Ten fan units plug into the rear of a server's GPU tray, five across and two high, and are pulled out while it runs. Each needs a bay: 40,000 a year.

From the fan's axis and the tray's rear edge:
- Fan unit: 82.7 mm wide, from 41.4 below to 44.2 above the axis, about 0.7 kg, sliding in from the rear
- Its sprung hook: 10 wide, on the centreline, rising to 45.2 above; its holding face is 14 mm ahead of the edge. Each unit's floor has a slot 13 wide, from its front to 12 mm ahead of the edge, that passes the hook of the unit below
- Its plug: 33 to the right and 37 up, seen from the front, reaching 117 mm ahead
- Neighbouring bays: 84.4 apart sideways, 86.5 upward; the outer ones meet the tray's sides
- Circuit board with the fan sockets: its rear face 120 mm ahead, with an M3 clearance hole 26 to the left and 37.5 up

The upper fans rest on whatever the lower bays provide.

At 40,000 a year a progressive die pays, and the pitch leaves little room for metal: 84.4 mm for a unit of 82.7. I use 0.61 mm galvanised steel, which leaves 0.24 mm free on each side.

The bay has a roof and two sides but no floor. The lower fans slide on the tray and the upper ones on the roofs below, so no height is spent on a second sheet. Under 0.7 kg a roof sags about 0.11 mm; the fan beneath has 0.29 mm.

A window of 11 × 8 mm in the roof takes the hook, which stands 0.7 mm above the roof's inner face. That is a small hold, so the window's edge must stay sharp.

At the front a tab 16 mm wide bends down from the roof, on the side away from the plug. It has a tapped M3 collar, and the circuit board is screwed against it.

The flat sides let neighbouring bays be spot-welded to each other and to the tray.

The model, in OpenSCAD:

```openscad
// Fan bay. Round the fan's axis; y runs rearward, and the tray's rear edge is at y = 950.

$fn = 96;
eps = 0.01;

THIN = 0.61; // bay sheet; every inner bend radius is one thickness
LOW_END = 950;
FAN_BAY_W = 84.4;
FAN_BAY_H = 86.5;
FAN_BAY_Y = 830;
FAN_AXIS = 41.4;
FAN_HOOK_Y = 936;
FAN_BOARD_SCREW = [-26, 37.5];

x = FAN_BAY_W / 2;
top = FAN_BAY_H - FAN_AXIS;
u = FAN_BOARD_SCREW[0];
v = FAN_BOARD_SCREW[1];
start = FAN_BAY_Y + 2 * THIN;

// section across the bay, with both upper corners rounded
module bay_profile(half, high, low, r) {
    hull() {
        polygon([[-half, low], [half, low], [half, high - r], [-half, high - r]]);
        for (side = [-1, 1])
            translate([side * (half - r), high - r]) circle(r);
    }
}

// section along the tab, with the upper front corner rounded
module tab_profile(front, back, high, low, r) {
    hull() {
        polygon([[front, low], [back, low], [back, high]]);
        translate([front + r, high - r]) circle(r);
    }
}

// top and side walls
module bay() {
    translate([0, LOW_END, 0])
        rotate([90, 0, 0])
            linear_extrude(LOW_END - start)
                difference() {
                    bay_profile(x, top, -FAN_AXIS, 2 * THIN);
                    bay_profile(x - THIN, top - THIN, -FAN_AXIS - eps, THIN);
                }
}

// board tab, bent down from the top
module tab() {
    translate([u - 16 / 2, FAN_BAY_Y, 0])
        rotate([90, 0, 90])
            linear_extrude(16)
                difference() {
                    tab_profile(0, 5, top, v - 5, 2 * THIN);
                    tab_profile(THIN, 5 + eps, top - THIN, v - 5 - eps, THIN);
                }
}

// places children at the collar's rear face, with z running forward
module at_collar() {
    translate([u, FAN_BAY_Y + THIN + 0.8, v])
        rotate([90, 0, 0])
            children();
}

difference() {
    union() {
        bay();
        tab();

        // tapped collar, rooted in the tab's sheet
        at_collar() cylinder(d = 3 + THIN, h = 0.8 + THIN / 2);
    }

    at_collar()
        translate([0, 0, -eps])
            cylinder(d = 3, h = 0.8 + THIN + 2 * eps);

    // latch seat
    translate([-11 / 2, FAN_HOOK_Y - 3.8 - 8 / 2, top - THIN - eps])
        cube([11, 8, THIN + 2 * eps]);
}
```
